This is the lower half of the housing for a quadcopter's Wi-Fi camera, 60,000 a year; it closes against a lid of 24 x 38 mm with 3.5 mm chamfered corners, and 83.5 mm are free below that joint, down to the ground. Measured down from the joint and back from the lid's front edge, an 18 x 28 x 1 mm circuit board has its underside at 4.5 mm and its front edge at 7 mm, two 2 mm screws on the centreline at 13 and 31 mm pass up through it into the lid, and the lens barrel, 7.6 mm across, leaves forward at a depth of 7.3 mm from a holder that reaches 11 mm deep. An aerial of 2 mm and a lead of 1.5 mm leave at the right side, 9 and 22 mm back, and the electronics give off 1.5 W in air of up to 35 °C.

Heat and access shape this tub. It is moulded in ABS with 1.2 mm walls that lean 3° for release.

A depth of 12.7 mm leaves half a millimetre under the lens holder. Two posts, 6.2 mm across, carry the board. The screws enter from below, sunk in the posts, and clamp case, board and lid together.

The barrel sticks out forward, so a closed hole would not pass over it. The front wall has a slot instead, round at the bottom and open to the joint, and the case goes on straight from below. Two notches in the right wall do the same for the leads. They are 0.1 mm shallower than the leads, so the lid pinches them and takes their pull.

Five slots, 4.8 mm wide, open about 260 mm² of the floor to the air. Flight in 35 °C air still leaves little margin below the 80 °C that ABS bears for long, so flight and streaming at a standstill must both be tested.

The part in CadQuery (millimetres):

```python
"""Camera case, the right way up: the joint is at z = -43.5, the lid's front edge at y = -23, and the right side lies toward -x."""

from math import radians, tan
import cadquery as cq

SHUT_OFF = 3.5  # degrees by which an edge leans where the mould's halves shut on each other
CORNER_R = 0.7
PLAY = 0.15  # between mouldings
CLEAR_D = 2.3
HEAD_BORE_D = 4.2
WELL_D = 6.2
CAMERA_HALF, CAMERA_SPAN, CAMERA_CORNER = 12, (-23, 15), 3.5
CAMERA_Z = (-56.2, -43.5, -40.5)  # bottom, joint, top
CAMERA_WALL = 1.2
EYE_Z = -50.8
EYE_D = 7.6
MODULE_Z, CASE_SEAT = -48, -49.4  # underside of the camera's board, and under the heads of its screws
CASE_SCREWS = [(0, -10), (0, 8)]
CAMERA_VENT_W, CAMERA_VENT_X = 4.8, 6.6  # cooling slots in the case's floor and in the lid
CAMERA_VENTS = [(-12, 14, (1, -1)), (-1, 9, (0,)), (6, 10, (1, -1))]  # y, length and sides of each row
CAMERA_LEADS, LEAD_PINCH = [(-14, 2), (-1, 1.5)], 0.1  # y and diameter of aerial and lead, which the lid pinches in their notches


def bosses(places, d, root, tip, draft=0.6):
    """Round bosses or core pins from root up to tip, d across at the tip."""
    big = d / 2 + (tip - root) * tan(radians(draft))
    return cq.Workplane(origin=(0, 0, root)).pushPoints(places).circle(big).extrude(tip - root, taper=draft)


def camera_outline(depth=0):
    return (
        cq.Sketch()
        .rect(2 * (CAMERA_HALF - depth), CAMERA_SPAN[1] - CAMERA_SPAN[0] - 2 * depth)
        .vertices()
        .chamfer(CAMERA_CORNER - 0.6 * depth)
    )


def camera_vents(inside, outside):
    vents = cq.Workplane(origin=(0, 0, inside))
    for y, length, sides in CAMERA_VENTS:
        slot = cq.Sketch().rect(CAMERA_VENT_W, length).vertices().fillet(CORNER_R)
        vents = vents.add(
            cq.Workplane(origin=(0, 0, inside))
            .pushPoints([(side * CAMERA_VENT_X, y) for side in sides])
            .placeSketch(slot)
            .extrude(outside - inside, taper=SHUT_OFF)
            .solids()
            .vals()
        )
    return vents.solids().vals()


def case_outside():
    bottom, joint, _ = CAMERA_Z
    return (
        cq.Workplane(origin=(0, sum(CAMERA_SPAN) / 2, joint))
        .placeSketch(camera_outline())
        .extrude(bottom - joint, taper=3)
        .faces("<Z")
        .edges()
        .fillet(1)
        .cut(bosses(CASE_SCREWS, HEAD_BORE_D, bottom, CASE_SEAT))
        .cut(cq.Workplane(origin=(0, 0, MODULE_Z - 2)).pushPoints(CASE_SCREWS).circle(CLEAR_D / 2).extrude(2))
    )


def case_room():
    bottom, joint, _ = CAMERA_Z
    eye_r = EYE_D / 2 + PLAY
    mouth = eye_r + (joint - EYE_Z) * tan(radians(SHUT_OFF))
    room = (
        cq.Workplane(origin=(0, sum(CAMERA_SPAN) / 2, joint))
        .placeSketch(camera_outline(CAMERA_WALL))
        .extrude(bottom + CAMERA_WALL - joint, taper=3)
        .edges("not >Z")
        .fillet(CORNER_R)
        .cut(bosses(CASE_SCREWS, WELL_D, bottom + CAMERA_WALL, MODULE_Z))
        .faces("<Z")
        .edges("%CIRCLE")
        .fillet(CORNER_R)
    )
    # slot for the lens
    room = room.union(
        cq.Workplane("XZ", origin=(0, CAMERA_SPAN[0] + 3, 0))
        .moveTo(-eye_r, EYE_Z)
        .threePointArc((0, EYE_Z - eye_r), (eye_r, EYE_Z))
        .lineTo(mouth, joint)
        .lineTo(-mouth, joint)
        .close()
        .extrude(4)
    )
    for y, d in CAMERA_LEADS:
        room = room.union(
            cq.Workplane(origin=(-CAMERA_HALF, y, joint)).rect(4, d + 0.2).extrude(LEAD_PINCH - d, taper=SHUT_OFF)
        )
    for vent in camera_vents(bottom + CAMERA_WALL, bottom):
        room = room.union(cq.Workplane(obj=vent))
    return room


result = case_outside().cut(case_room())
```
